Two of these plates, 14 mm apart, hold the two folding blades of a 762 mm drone propeller. You design the plate; it serves above and below.

From the rotor's axis:
- blade pivots at x = ±31 mm, each an M5 bolt through both plates;
- the blade's round root, 12.2 mm in radius, turns against the plate with a washer between;
- a shaft head just under 16 mm across centres the lower plate;
- four M4 screws on a 25 mm circle, at 45° to the blades, clamp plates and a 34 mm spacer to the motor.

At full speed each blade pulls outward with an estimated 4.4 kN, and lifts 120 N. The hub must not reach more than 50 mm from the axis. It runs outdoors in spray. With four propellers an aircraft, we need 8,000 a year.

Each plate takes half of a blade's pull, 2.2 kN. The M5 bolt bears on 5 x 4 mm, which is 110 MPa, so I choose 7075-T6 in 4 mm sheet. Beside the 16 mm bore the section is 22 x 4 = 88 mm², and the pull gives 25 MPa there. Lift bends the plate as well, and that needs a test.

The outline is a bar with ends of 14 mm radius, which covers the blade root, and a 38 mm disc in the middle to leave metal round the bore and screws. Fillets of 8 mm join them.

A flat shape like this is quickest by laser. The screw and pivot holes decide balance, so they are drilled in a jig: 4.3 mm for M4 and 5.2 mm for M5. The plate is symmetrical and can't be fitted the wrong way round. Tumbling takes off the sharp edges before anodising.

CAD program (FreeCAD, mm):

```python
"""Hub plate."""

import math
import FreeCAD as App
import Part
from FreeCAD import Vector

SIDES = (1, -1)
SHAFT_HEAD_D = 16
HUB_T = 4
HUB_PCD = 25
HUB_SPACER_D = 34
HUB_END_R = 14
PIVOT_R = 31


def sin(angle):
    return math.sin(math.radians(angle))


def cos(angle):
    return math.cos(math.radians(angle))


def ring(pcd, count, start=45):
    return [(pcd / 2 * cos(start + k * 360 / count), pcd / 2 * sin(start + k * 360 / count)) for k in range(count)]


def hub_outline():
    x, r = PIVOT_R, HUB_END_R
    return Part.Wire([
        Part.LineSegment(Vector(-x, -r, 0), Vector(x, -r, 0)).toShape(),
        Part.Arc(Vector(x, -r, 0), Vector(x + r, 0, 0), Vector(x, r, 0)).toShape(),
        Part.LineSegment(Vector(x, r, 0), Vector(-x, r, 0)).toShape(),
        Part.Arc(Vector(-x, r, 0), Vector(-x - r, 0, 0), Vector(-x, -r, 0)).toShape(),
    ])


def hub_holes(thickness=HUB_T):
    return [Part.makeCylinder(4.3 / 2, thickness + 2, Vector(x, y, -1)) for x, y in ring(HUB_PCD, 4)]


def hub_plate_holes():
    return hub_holes() + [Part.makeCylinder(5.2 / 2, HUB_T + 2, Vector(s * PIVOT_R, 0, -1)) for s in SIDES]


def make_hub_plate():
    plate = Part.Face(hub_outline()).extrude(Vector(0, 0, HUB_T))
    plate = plate.fuse(Part.makeCylinder(HUB_SPACER_D / 2 + 2, HUB_T)).removeSplitter()
    # upright edges where the round middle meets the straight sides
    corners = [
        e for e in plate.Edges
        if abs(e.CenterOfMass.z - HUB_T / 2) < 1e-3 and 1 < abs(e.CenterOfMass.x) < HUB_SPACER_D / 2
    ]
    plate = plate.makeFillet(8, corners)
    shaft_hole = Part.makeCylinder(SHAFT_HEAD_D / 2, HUB_T + 2, Vector(0, 0, -1))
    return plate.cut([shaft_hole] + hub_plate_holes())


result = make_hub_plate()
Part.show(result)
```
